- The playing surface on the front of a lute's neck, under the strings.
- Datum: the end of the soundboard, y toward the head.
- The neck's flat front is 31 mm wide at the datum and 27.9 mm at y = 403.6, where the nut stands.
- The soundboard's top lies 4.5 mm above the neck's front, and the two surfaces must be flush.
- A glued joint in the neck, from y = 353 on, shows at the front and must be covered.
- Nineteen loops of 0.5 mm nylon line are tied tightly round neck and facing. Players push them along by hand.
- Fingers press steel strings toward it daily.
- 300 a year.

Steel strings, fingertips and sliding loops all wear this surface, so it is rosewood, much harder than a neck wood. The grain runs along the strings.

Most of the shape comes from its neighbours. It is a flat strip, 4.5 mm thick and 403.6 mm long, whose sides continue the neck's taper. It ends square at the soundboard and at the nut, and runs over the neck's joint in one piece.

The free choice is the front edges. They are rounded to 1 mm, twice the thickness of the line, so that a tight loop bends round them without being cut and can still be pushed along. The strip is routed from a thicknessed board, glued on and lacquered.

The part in FreeCAD (millimetres):

```python
"""Neck facing.

The soundboard's end, the brief's datum, lies at y = 396.4 here, and y runs toward the head.
The neck's front is z = 0, and the facing's own front looks toward -z.
"""

from math import cos, radians, sin

import FreeCAD as App
import Part
from FreeCAD import Vector

BOWL_L, PIVOT_Y = 400, 435
SIDE_ANGLE = 25
GLUE = 0.1  # play of a glued fit
BOARD_T = 4.5
NUT_Y = 800
NECK_W, EDGE_R = 31, 1
NUT_SCALE = 0.9
NUT_T = 4
RIM_END = PIVOT_Y - (PIVOT_Y - BOWL_L) / cos(radians(SIDE_ANGLE))
NECK_END = NUT_Y + NUT_T + GLUE


def neck_scale(y):
    return 1 + (NUT_SCALE - 1) * (y - RIM_END) / (NECK_END - RIM_END)


def facing_section(size, y):
    """The facing below the origin, its lower edges rounded."""
    x = size * NECK_W / 2
    xc, zc = x - EDGE_R, EDGE_R - BOARD_T
    xm = xc + EDGE_R * cos(radians(45))
    zm = zc - EDGE_R * sin(radians(45))
    curves = [
        Part.LineSegment(Vector(-x, y, 0), Vector(x, y, 0)),
        Part.LineSegment(Vector(x, y, 0), Vector(x, y, zc)),
        Part.Arc(Vector(x, y, zc), Vector(xm, y, zm), Vector(xc, y, -BOARD_T)),
        Part.LineSegment(Vector(xc, y, -BOARD_T), Vector(-xc, y, -BOARD_T)),
        Part.Arc(Vector(-xc, y, -BOARD_T), Vector(-xm, y, zm), Vector(-x, y, zc)),
        Part.LineSegment(Vector(-x, y, zc), Vector(-x, y, 0)),
    ]
    return Part.Wire([curve.toShape() for curve in curves])


facing = Part.makeLoft(
    [
        facing_section(neck_scale(NUT_Y), NUT_Y),
        facing_section(neck_scale(RIM_END), RIM_END),
    ],
    True,  # solid
    True,  # ruled
)

result = facing
Part.show(result)
```
